Behind the 67.6 mm wide suction mouth of a small floor robot, something must hold back the dirt that the air missed until it is drawn in. We need 200,000 a year. Heights are from the floor; y is the distance behind the slot's middle.

- The base plate lies from 6 to 7.6, with a slot 72.4 × 1.5 mm at its narrowest.
- Three bosses stand on the plate at y 5.6, in the middle and 30 mm to each side. They are 5 mm across with a 0.4 mm rounded root.
- A clamp comes down over them. Its rim, 73 × 12.4 mm outside and centred on the bosses, stops 1.2 mm above the plate.
- The piece may not lift any weight off the driven wheels.
- It meets grit, hair and a damp floor, and must yield to small obstacles.

It has to bend over an obstacle and come back, so it is one TPE moulding: a blade and the flange that holds it.

The blade is 72 mm wide, so it overlaps the mouth by 2.2 mm a side. It is 1.3 mm thick at the flange and thins slightly downward, which lets it leave the mould and drop through the slot. It is drawn to end 0.5 mm above the floor; the clamp's front rim presses it down into the open slot by up to 0.2 mm, which leaves at least 0.3 mm. Touching would wipe better, but it would carry weight that the driven wheels need for grip.

The flange is 1.4 mm thick where the clamp leaves 1.2 mm, so the rim squeezes it behind and at both ends, and no screw has to pass through soft material. In front the rim stands over the blade and backs it. Its three holes are 6.2 mm, which clears the rounded roots of the bosses. At 73 × 13 mm it covers the slot and the clamp's whole rim.

The model, in FreeCAD:

```python
"""Scraper. Heights are from the floor; y = 0 is at the row of bosses, 5.6 behind the slot's middle."""

import math
import FreeCAD as App
import Part
from FreeCAD import Vector

WALL = 1.6
DRAFT = 1
FINE = 0.6  # draft of ribs, bosses and bores
ROOT = 0.4
BOSS = 5
UNDER = 6  # ground clearance
FLOOR = UNDER + WALL
SCRAPER_Y, SCRAPER_W, SCRAPER_T = 2.5, 72, 1.2
SCRAPER_GAP = 0.5  # above the floor, so that it takes no weight off the driven wheels
FLANGE_L = 12.4
FLANGE_T = 1.4
CLAMP_Y = SCRAPER_Y + (FLANGE_L - SCRAPER_T) / 2
CLAMP_SCREWS = [(-30, 0), (0, 0), (30, 0)]


def lean(height, draft=DRAFT):
    """How far a drafted face leans over that height."""
    return abs(height) * math.tan(math.radians(draft))


def outline(width, length, corner, y, z):
    """A rectangle with round corners, centred on x = 0 and the given y."""
    a, b = width / 2, length / 2
    if not corner:
        points = [(-a, -b), (a, -b), (a, b), (-a, b), (-a, -b)]
        return Part.makePolygon([Vector(px, y + py, z) for px, py in points])
    i, j = a - corner, b - corner
    up = Vector(0, 0, 1)
    return Part.Wire([
        Part.makeLine(Vector(-i, y - b, z), Vector(i, y - b, z)),
        Part.makeCircle(corner, Vector(i, y - j, z), up, 270, 360),
        Part.makeLine(Vector(a, y - j, z), Vector(a, y + j, z)),
        Part.makeCircle(corner, Vector(i, y + j, z), up, 0, 90),
        Part.makeLine(Vector(i, y + b, z), Vector(-i, y + b, z)),
        Part.makeCircle(corner, Vector(-i, y + j, z), up, 90, 180),
        Part.makeLine(Vector(-a, y + j, z), Vector(-a, y - j, z)),
        Part.makeCircle(corner, Vector(-i, y - j, z), up, 180, 270),
    ])


def block(width, length, corner, y, z0, z1, draft=DRAFT):
    """A drafted block with round corners, width x length at z0."""
    inset = lean(z1 - z0, draft)
    start = outline(width, length, corner, y, z0)
    end = outline(width - 2 * inset, length - 2 * inset, corner - inset if corner else 0, y, z1)
    return Part.makeLoft([start, end], True, True)


def peg(d, x, y, z0, z1, draft=FINE):
    """A round boss or hole, d across at z0, narrowing upward to z1."""
    return Part.makeCone(d / 2, d / 2 - lean(z1 - z0, draft), z1 - z0, Vector(x, y, z0))


blade = block(SCRAPER_W, SCRAPER_T + 0.1, 0, SCRAPER_Y - CLAMP_Y, FLOOR, SCRAPER_GAP, draft=FINE)
flange = block(SCRAPER_W + 1, FLANGE_L + 0.6, 0.5, -0.05, FLOOR, FLOOR + FLANGE_T)
scraper = blade.fuse(flange).removeSplitter()
for x, y in CLAMP_SCREWS:
    scraper = scraper.cut(peg(BOSS + 2 * ROOT + 0.4, x, y, FLOOR, FLOOR + FLANGE_T))

result = scraper
Part.show(result)
```
